The underside of a robot's elbow can come down on a fixture when a weld program is wrong. Design a bumper for the flat machined face there, 37 mm wide and 103 mm long, in an aluminium casting that may be drilled and tapped. The shoulder drive can press the elbow down with 1,500 N m at 590 mm, which is 2.5 kN. The owner should be able to replace the bumper with a hand tool. Spatter and grinding dust are about; 1,500 are needed a year.

A block of nitrile rubber, 32 × 102 × 24 mm, covers nearly the whole face, so the casting backs it everywhere. A round hollow across its middle, 10 mm deep, leaves two raised ends that touch first. Their flat tops measure about 1,200 mm², so 2.5 kN gives roughly 2 MPa.

Ordinary screws would squeeze the rubber until they worked loose. Two shoulder screws, 74 mm apart, seat on the metal instead and hold a 10 mm floor of rubber under their heads. The heads end 9.5 mm below the striking surface, so a fixture meets rubber first.

The block is pressed in a mould that parts at the seating face. Sides with 2° of draft and 3 mm rounded edges let it out.

CAD program (OpenSCAD, mm):

```openscad
// Elbow pad.

$fn = 96;

SHOULDER_SCREW_D = 6;      // ISO 7379
SHOULDER_SCREW_HEAD = 10;  // head diameter
ELBOW_PAD_X = [29, 61];    // a bumper, backed over its whole length
ELBOW_PAD_Y = [-40, 62];
ELBOW_PAD_H = 24;
ELBOW_PAD_GRIP = 10;
ELBOW_PAD_SCREWS = [for (y = [-26, 48]) [(ELBOW_PAD_X[0] + ELBOW_PAD_X[1]) / 2, y]];

eps = 0.01;

// A round post with draft and a rounded top edge.
module post(radius, height, draft, edge) {
    arc_r = radius - (height - edge) * tan(draft) - edge / cos(draft);
    steps = 24;
    rotate_extrude()
        polygon(concat(
            [[0, 0], [radius, 0]],
            [for (i = [0:steps])
                let (a = draft + (90 - draft) * i / steps)
                [arc_r + edge * cos(a), height - edge + edge * sin(a)]],
            [[0, height]]
        ));
}

// An oblong with draft and a rounded top edge.
module slab(xs, ys, radius, height, draft, edge) {
    hull()
        for (x = [xs[0] + radius, xs[1] - radius], y = [ys[0] + radius, ys[1] - radius])
            translate([x, y, 0])
                post(radius, height, draft, edge);
}

module pad_holes(spots, d, grip) {
    for (at = spots)
        translate([at[0], at[1], 0]) {
            translate([0, 0, -eps])
                cylinder(d = d + 0.2, h = grip + 2 * eps);
            translate([0, 0, grip])
                cylinder(d = SHOULDER_SCREW_HEAD + 1, h = 20);
        }
}

difference() {
    slab(ELBOW_PAD_X, ELBOW_PAD_Y, 5, ELBOW_PAD_H, 2, 3);
    translate([0, 12, ELBOW_PAD_H + 12])
        rotate([0, 90, 0])
            cylinder(d = 44, h = 100, $fn = 192);
    pad_holes(ELBOW_PAD_SCREWS, SHOULDER_SCREW_D, ELBOW_PAD_GRIP);
}
```
